One piece must hold display, main board and cell, about 20 g, inside a hollow ball of 24.5 mm inner radius. Distances run from the ball's centre along the display's axis, which rises 30 degrees forward.

- Display: back at 10.5, 1.5 thick, 35.6 across, with a tab below, 22 narrowing to 11 wide, 38.1 overall. Its flex folds back round the board's lower edge. A foam ring, 35 across and 1 thick, presses it forward at 0.7.
- Main board: front at 6.6, 1 thick, 3.3 mm holes 20 either side of the axis and 0.5 below it. Screws 1.7 x 6 enter from behind through the cell tray's 2 mm lugs, which also need locating.
- Front shell: two bosses facing level backward. Measured level and upright from the ball's centre, they lie 3.5 ahead, 20.1 to each side and 9 up; same screws, driven level.

30,000 a year, from a tool without slides.

The tool pulls along the display's axis, which suits everything here except the two level shell screws. Their plates stand upright on short wings, and their holes are oblongs, 2.7 x 2 mm seen along the draw, so they form in a draw that lies 30 degrees off the screw. Walls parallel to the draw would drag and scuff as the part leaves the tool, so they have half a degree a side, thinning away from the floor; over 3.2 mm that is 0.03 mm, which the fits can bear. Only the rim's outer face beside the wings leans in toward the front all the way, because the tool's front half reaches in there. Right behind each wing, though, the rear half has to form two small patches of that face, and there the lean is against the draw, by up to 0.02 mm; those patches must lean the other way before the tool is cut.

The part is injection moulded in ABS. Its 1.2 mm floor backs the foam, and a pocket round the display follows the tab's flanks with 0.15 mm play at the floor, which keeps the picture upright to within about 1.8 degrees. A 2 mm rim behind the floor stiffens it and bears the board; 12 mm gaps leave it open at top and bottom.

Two hollow spigots, 3.2 mm outside, pass through the board and stand 0.6 mm proud, so they locate board and lugs and take the screws as well. Four ribs reach to 0.1 mm from the ball's wall and centre the unit. At the sides the pocket's wall is left open, because the display nearly fills the width between the flats.

CAD program (CadQuery, mm):

```python
"""Carrier. z = 0 is the floor that the cushion lies on."""

import math
import cadquery as cq

BALL_R = 26.5
LEAN = 30  # the face looks up by this angle
FACE = 15  # flat face, ahead of the centre
WALL = 2
INNER_R = BALL_R - WALL
PLAY = 0.1  # a side, between moulded pieces
LEAD_IN = 0.3
DRAFT = 0.5  # degrees a side, along the display's axis
SLOPE = math.tan(math.radians(DRAFT))
PILOT_D = 1.3
CLEAR_D = 2
RIB_T = 1.2
RING_T = 1
LENS_FLANGE_T = 1
TAPE_T = 0.1
LEDGE_T = 0.9
PANEL_D = 35.6
PANEL_L = 38.1
PANEL_T = 1.5
TAB_ROOT, TAB_ROOT_Y, TAB_TIP = 22, -14, 11  # the panel's driver tab
TAB_Y = PANEL_D / 2 - PANEL_L
PANEL_PLAY = 0.15
LEDGE_FRONT = FACE - RING_T - LENS_FLANGE_T - TAPE_T  # levels along the face's axis, from the ball's centre
LEDGE_BACK = LEDGE_FRONT - LEDGE_T
PANEL_BACK = LEDGE_BACK - PANEL_T
CUSHION_GAP = 0.7
CARRIER_T, POCKET_WALL, FLAT_X, CHEEK_END = 1.2, 1, 17.9, 19.2
CARRIER_FLOOR = PANEL_BACK - CUSHION_GAP
POCKET_R = PANEL_D / 2 + PANEL_PLAY
STAND_H, STAND_GAP = 2, 12
CARRIER_SCREWS = [(-20.1, 9), (20.1, 9)]  # x, z
WING_Y, WING_T, WING_Z, WING_ROOT, WING_SLOT = -3.5, 1.4, (5.7, 12), -8, 2.7
SPIGOT_D, SPIGOT_H, SHOULDER_D = 3.2, 0.6, 4.4  # two hollow spigots locate board and tray
MAIN_T = 1
MAIN_SCREWS = [(-20, -0.5), (20, -0.5)]
GAZE = cq.Vector(0, -math.cos(math.radians(LEAN)), math.sin(math.radians(LEAN)))
IN_CARRIER = cq.Location(cq.Plane(GAZE * CARRIER_FLOOR, (1, 0, 0), GAZE)).inverse  # the ball's centre and axes, in the carrier's frame


def sphere(radius):
    return cq.Workplane("XZ").sphere(radius)


def turned(*profile):
    """A solid of revolution about z, from (radius, z) corners."""
    return cq.Workplane("XZ").polyline(profile).close().revolve(360, (0, 0, 0), (0, 1, 0))


def level(z):
    return cq.Workplane("XY", origin=(0, 0, z))


def drafted(outline, height, draft=DRAFT):
    """A sharp-cornered prism along z on each wire of the outline; it widens by the draft, or narrows if that is negative."""
    spread = abs(height) * math.tan(math.radians(draft))
    prisms = []
    for wire in outline.vals():
        end = wire.offset2D(spread, "intersection")[0].moved(cq.Location((0, 0, height)))
        prisms.append(cq.Solid.makeLoft([wire, end]))
    return cq.Workplane(obj=cq.Compound.makeCompound(prisms))


def tab_outline(play, z):
    corners = [(-TAB_ROOT / 2, TAB_ROOT_Y), (-TAB_TIP / 2, TAB_Y), (TAB_TIP / 2, TAB_Y), (TAB_ROOT / 2, TAB_ROOT_Y)]
    return level(z).polyline(corners).close().offset2D(play, "intersection")


def wing_section():
    """y, z corners about the ball's centre: the plate that lies on the shell's boss, and the rib under it."""
    low, high = WING_Z
    return [(WING_ROOT, low), (WING_Y + WING_T, low), (WING_Y + WING_T, high), (WING_Y, high), (WING_Y, low + RIB_T), (WING_ROOT, low + RIB_T)]


def carrier_y(x, y, z):
    """The carrier's y of a point about the ball's centre."""
    return (IN_CARRIER * cq.Location((x, y, z))).toTuple()[0][1]


wall_r, top, board = POCKET_R + POCKET_WALL, CUSHION_GAP + PANEL_T - PLAY, -CARRIER_T - STAND_H

# the hollow behind the floor; cut away, it leaves a rim that stiffens the floor and bears the main board
stands = (
    turned((0, board), (wall_r - RIB_T + STAND_H * SLOPE, board), (wall_r - RIB_T, -CARRIER_T), (0, -CARRIER_T))
    .intersect(drafted(level(-CARRIER_T).rect(2 * (FLAT_X - RIB_T), 2 * wall_r), -STAND_H))
    .union(drafted(level(-CARRIER_T).rect(STAND_GAP, 2 * wall_r + 2), -STAND_H))
)

# wings for the shell's screws
wings = (
    cq.Workplane("YZ")
    .workplane(offset=FLAT_X)
    .polyline(wing_section())
    .close()
    .extrude(BALL_R - FLAT_X)
    .mirror("YZ", union=True)
)
# four ribs centre it in the bowl
ribs = drafted(
    level(top - LEAD_IN)
    .polarArray(wall_r - POCKET_WALL / 2, 45, 360, 4)
    .rect(BALL_R / 4, RIB_T, centered=(False, True)),
    LEAD_IN - top - CARRIER_T,
)
outliers = (
    cq.Workplane(obj=wings.val().moved(IN_CARRIER))
    .union(ribs)
    .intersect(cq.Workplane(obj=sphere(INNER_R - PLAY).val().moved(IN_CARRIER)))
)

# the pocket follows the flanks of the panel's tab
pocket = (
    turned((0, 0), (POCKET_R, 0), (POCKET_R + (top - LEAD_IN) * SLOPE, top - LEAD_IN), (POCKET_R + LEAD_IN, top), (0, top))
    .union(drafted(tab_outline(PANEL_PLAY, 0), top))
    .union(drafted(tab_outline(PANEL_PLAY + LEAD_IN, top), -LEAD_IN, -45))
)

carrier = turned((0, board), (wall_r - STAND_H * SLOPE, board), (wall_r, -CARRIER_T), (wall_r - (CARRIER_T + top) * SLOPE, top), (0, top))
# cheeks beside the tab; they end short of its flex
cheeks = drafted(tab_outline(PANEL_PLAY + POCKET_WALL, -CARRIER_T), CARRIER_T + top, -DRAFT).intersect(
    drafted(level(-CARRIER_T).rect(2 * BALL_R, 2 * CHEEK_END), CARRIER_T + top, -DRAFT)
)
carrier = carrier.union(cheeks).cut(pocket)
# flats at the sides, FLAT_X out at the floor
carrier = carrier.intersect(drafted(level(5).rect(2 * (FLAT_X + 5 * SLOPE), 2 * BALL_R), -10, -DRAFT))
# The rim runs on straight beside the wings, and ties them along their length. The tool's front half reaches in there, so its outer face leans in toward the front; right behind the wings that is against the draw
rim = level(0).rect(2 * FLAT_X + PLAY, carrier_y(0, WING_Y, WING_Z[1]), centered=(True, False))
carrier = carrier.union(drafted(rim, board)).cut(stands)
# the pocket's wall is open at the flats
carrier = carrier.cut(drafted(level(0).rect(2 * BALL_R, 18), top))
carrier = carrier.union(outliers)
# draft on the wings' inner sides, behind the rim
carrier = carrier.cut(drafted(level(board).rect(2 * FLAT_X + PLAY, 2 * BALL_R), board))
# necks that tie the main board's bosses to the rim
necks = (
    level(0)
    .pushPoints([(x - math.copysign(SHOULDER_D / 4, x), y) for x, y in MAIN_SCREWS])
    .rect(SHOULDER_D / 2 + 2 * PLAY, SHOULDER_D - 1)
)
carrier = carrier.union(drafted(necks, board, -DRAFT))
# the bosses and their spigots
tip = -MAIN_T - SPIGOT_H
boss = turned((0, 0), (SHOULDER_D / 2 + board * SLOPE, 0), (SHOULDER_D / 2, -board), (0, -board))
spigot = turned((0, 0), (0, tip), (SPIGOT_D / 2 - LEAD_IN, tip), (SPIGOT_D / 2 + (tip + LEAD_IN) * SLOPE, tip + LEAD_IN), (SPIGOT_D / 2, 0))
pilot = turned((0, tip), (PILOT_D / 2 + 0.2, tip), (PILOT_D / 2, tip + 0.2), (PILOT_D / 2 - 0.05, -board), (0, -board))
for x, y in MAIN_SCREWS:
    place = (x, y, board)
    carrier = carrier.union(boss.translate(place)).union(spigot.translate(place)).cut(pilot.translate(place))
# oblong, since the screws run askew to the draw
slots = (
    level(0)
    .pushPoints([(x, carrier_y(x, WING_Y + WING_T / 2, z)) for x, z in CARRIER_SCREWS])
    .slot2D(WING_SLOT, CLEAR_D, 90)
)
carrier = carrier.cut(drafted(slots, 2 * board))

result = carrier
```
